A miniature slide switch needs its click, and something to hold the slider at either end of a 2.0 mm travel. Lengths are from the case's centre, heights from the floor.

The slider's body is 5.3 mm long and moves 1.0 mm either way. Both its sides carry cams, with crests 1.8 mm from the body's centre and 1.25 mm off the centreline. From each crest the side falls at 23° for 0.3 mm, then at 30° for 0.55 mm. Press each side with at least 0.7 N at the stops and at most 1.3 N on the crest, without pushing the slider to one wall.

The case is 7.8 x 3.6 mm inside. The slider's cover comes down to height 2.0. The floor is 0.8 mm thick and stops 0.2 mm short of each end wall; nothing else is there to hold the part lengthwise. The cams are greased, and it makes about 7,300 strokes in dry use. Quantity: 5 million a year.

Equal presses from both sides call for a U round the body, with a nose on each arm. The noses stand 1.8 mm from centre, so they meet the crests at mid-travel and lie on the 30° ramps at both stops.

The room is tight, so the strip is thin and hard: 301 stainless, 0.15 x 1.9 mm, which leaves 0.1 mm under the cover. On the crest the back sees 1.2 N x 5.6 mm / (1.9 x 0.15² / 6) = 950 MPa. Every bend has a 0.6 mm inside radius, four thicknesses, so that hard strip can be formed.

It is formed 8° further shut than it sits, for an estimated 0.75 N a nose at rest and 1.2 N on the crest. At rest the arms clear the walls by 0.13 mm, which leaves them room to spread.

A tongue on the back, 1.2 mm wide and 0.6 mm deep, drops into the gap at the floor's end and holds the spring lengthwise, with 0.05 mm of play. First samples must be checked for set.

The part in FreeCAD (millimetres):

```python
"""Detent spring."""

import FreeCAD as App
import Part
from FreeCAD import Vector
from math import cos, radians, sin, tan

PITCH = 2.0
LEG_SPAN = 8.2
STROKE = PITCH
PLAY = 0.1  # a side, round the slider
SHEET = 0.4
LENGTH = LEG_SPAN + SHEET
INNER_L = LENGTH - 2 * SHEET
NOTCH_DEPTH = 3.2
COVER_DEPTH = SHEET + PLAY
COVER_T = 0.6
BODY_H = NOTCH_DEPTH - PLAY - COVER_DEPTH - COVER_T
CREST_X = 1.8
CAM_TOP = (0.3, 23)  # run and slope beside the crest, where the spring is strongest
CAM_FOOT = (0.55, 30)  # run and slope from there on
WAIST_W = 1.65
KNEE_Y = WAIST_W / 2 + CAM_FOOT[0] * tan(radians(CAM_FOOT[1]))
SPRING_T = 0.15
SPRING_H = BODY_H - PLAY
SPRING_R = 4 * SPRING_T
ARM_LEAN = 3
NOSE_ANGLE = 36
NOSE_FLANK = 0.35
NOSE_LIP = 0.2
ANCHOR_W = 1.2  # the tongue between base and end wall
ANCHOR_H = 0.6
BACK_X = SPRING_T / 2 - INNER_L / 2
NOSE_Y = KNEE_Y - (STROKE / 2 - CAM_TOP[0]) * tan(radians(CAM_FOOT[1])) + (SPRING_R + SPRING_T) / cos(radians(CAM_FOOT[1]))


def polar(center, radius, angle):
    """The point at a distance and an angle from a center."""
    return center + Vector(radius * cos(radians(angle)), radius * sin(radians(angle)), 0)


def spring_arm(offset):
    """One side of half the detent spring, from its lip to the middle of its back."""
    radius = SPRING_R + SPRING_T / 2
    nose = Vector(CREST_X, NOSE_Y, 0)
    knee = polar(polar(nose, 2 * radius, -90 - NOSE_ANGLE), NOSE_FLANK, 180 - NOSE_ANGLE)
    corner_x = BACK_X + radius
    corner = Vector(corner_x, knee.y + (knee.x - corner_x) * tan(radians(ARM_LEAN)), 0)

    def arc(center, r, start, end):
        return [polar(center, r, a) for a in (start, (start + end) / 2, end)]

    nose_arc = arc(nose, radius + offset, NOSE_ANGLE - 90, -NOSE_ANGLE - 90)
    knee_arc = arc(knee, radius - offset, 90 - NOSE_ANGLE, 90 - ARM_LEAN)
    corner_arc = arc(corner, radius - offset, 90 - ARM_LEAN, 180)
    lip = polar(nose_arc[0], NOSE_LIP, NOSE_ANGLE)
    return [lip, *nose_arc, *knee_arc, *corner_arc, Vector(BACK_X + offset, 0, 0)]


def draw_side(points):
    """Lines and arcs in turn, from the first point to the last."""
    edges = []
    for i in (1, 4, 7):
        edges.append(Part.makeLine(points[i - 1], points[i]))
        edges.append(Part.Arc(points[i], points[i + 1], points[i + 2]).toShape())
    edges.append(Part.makeLine(points[-2], points[-1]))
    return edges


inner = spring_arm(SPRING_T / 2)
outer = spring_arm(-SPRING_T / 2)[::-1]

profile = draw_side(inner)
profile.append(Part.makeLine(inner[-1], outer[0]))
profile += draw_side(outer)
profile.append(Part.makeLine(outer[-1], inner[0]))
arm = Part.Face(Part.Wire(profile)).extrude(Vector(0, 0, SPRING_H))

anchor = Part.makeBox(SPRING_T, ANCHOR_W, ANCHOR_H, Vector(BACK_X - SPRING_T / 2, -ANCHOR_W / 2, -ANCHOR_H))

result = arm.fuse(arm.mirror(Vector(0, 0, 0), Vector(0, 1, 0))).fuse(anchor).removeSplitter()
Part.show(result)
```
